- Passes the bending moment of a drone's sprung landing leg into two cross frames. Two identical layers are stacked at each leg; this is one layer. 800 a year.
- Datum: x from the axle line, y outboard from the aircraft's centreline.
- The leg's flat pad, up to 45 wide, lies underneath from y = 100 to 181. Its M5 bolts are at y = 112 and 162, x = 0, and there is no access from above once the body is closed.
- Landing: 180 N upward at the wheel, y = 416.
- Frames, 3 mm thick, stand at x = −18 to −15 and 15 to 18. They reach down through both layers inboard of y = 140 and from 165 to 195. From y = 203.1 to the longeron they come down to the same level again, so the stack must end before that. Inboard, their lower edge continues across the body and ties the two legs together.
- The stack may be 6 mm high. A longeron begins at y = 219.5.

The wheel's 180 N acts 235 mm outside the pad's edge, which makes 42 N m. The pad levers on that edge, so the inner bolt pulls hardest, about 570 N. The plate has to hand this to the frames over a long base, so it runs from y = 92 to 203 and takes both feet of each frame.

Two 3 mm layers of birch plywood fill the 6 mm. Being identical, they come from one laser program and serve left and right.

The inner slots are open at the inboard end. A closed slot would force a notch into the frames' lower chords just where these carry the legs' moment across the body in tension. The outer slots are closed, and 25 mm of wood stays between the two.

The width of 54 mm leaves about 9 mm outside each frame. The bolt holes are 6.5 mm, for tee nuts bonded in from above, since nobody can hold a nut there later.

The model, in build123d:

```python
"""Gear plate. Two layers pass a main leg's moment into the two frames that stand on them; y runs outboard."""

from build123d import *

PLY = 3
PLAY = 0.1  # on each side of a tab, sleeve or insert, for the glue
FRAME_X = [206, 348, 601, 890, 923]  # front faces; the last two are the main gear's beams
GEAR_PLATE_W, GEAR_PLATE_Y = 54, (92, 203)
GEAR_TENONS = [(GEAR_PLATE_Y[0], 140), (165, 195)]  # the inner one is the frame's lower chord, in a slot that is open inboard
MAIN_X = 908
LEG_BOLTS = [112, 162]
TEE_NUTS = {4: (15, 5.5), 5: (17, 6.5)}
CUT = Mode.SUBTRACT


def rect(x0, x1, y0, y1, r=0, mode=Mode.ADD):
    with Locations(((x0 + x1) / 2, (y0 + y1) / 2)):
        if r:
            RectangleRounded(abs(x1 - x0), abs(y1 - y0), r, mode=mode)
        else:
            Rectangle(abs(x1 - x0), abs(y1 - y0), mode=mode)


def slot(x0, x1, y0, y1):
    """The opening for a tab of that size."""
    rect(min(x0, x1) - PLAY, max(x0, x1) + PLAY, min(y0, y1) - PLAY, max(y0, y1) + PLAY, mode=CUT)


def holes(d, *places):
    with Locations(*places):
        Circle(d / 2, mode=CUT)


with BuildPart() as plate:
    with BuildSketch():
        rect(-GEAR_PLATE_W / 2, GEAR_PLATE_W / 2, *GEAR_PLATE_Y, 3)
        holes(TEE_NUTS[5][1], *[(0, y) for y in LEG_BOLTS])
        for x in FRAME_X[3:]:
            for tenon in GEAR_TENONS:
                slot(x - MAIN_X, x + PLY - MAIN_X, *tenon)
    extrude(amount=PLY)

result = plate.part
```
